Two slim floats on a pool boat are open to the water, so something inside must keep their stern ends up. In each, the free length is 288 mm, between a paddle plug and a cable slot, in a tube of 65 mm bore. A control cable runs the full length of this space, parallel to the tube's axis and 22.4 mm from it. At assembly its end fitting, a hexagon 16.2 mm across corners, must be drawn through along the same line. The piece should give at least 0.7 litres of lift and stay put when wet. Two are needed a year.

Closed-cell foam keeps its lift when the tube floods, and it is sold as round rod. I saw it to 279 mm and take 64.6 mm diameter, so it slides into the 65 mm bore and can be bonded there.

The cable's path is a groove open to the outside, not a bore, because a router can cut it in one straight pass. It is 18 mm wide, and its floor lies 13.4 mm from the axis, 9 mm below the cable's line. The end fitting needs 8.1 mm from that line in any direction, so it passes with 0.9 mm to spare at the sides and floor.

What remains is about 2945 mm² of section. Over 279 mm that makes 0.82 litres, more than the 0.7 asked.

CAD program (OpenSCAD, mm):

```openscad
// Grooved core. The push-pull cable's end passes along its groove.

$fn = 192;

TUBE_D = 68;
TUBE_WALL = 1.5;
ENTRY_W = 18;
FOAM_D = TUBE_D - 2 * TUBE_WALL - 0.4;
AFT_FOAM_LONG = 279;
ROD_Y = 22.4;  // the cable's line, from the core's axis

module core_profile() {
    difference() {
        circle(d = FOAM_D);
        translate([-ENTRY_W / 2, ROD_Y - ENTRY_W / 2])
            square([ENTRY_W, FOAM_D]);
    }
}

translate([-AFT_FOAM_LONG, 0, 0])
    rotate([90, 0, 90])
        linear_extrude(height = AFT_FOAM_LONG)
            core_profile();
```
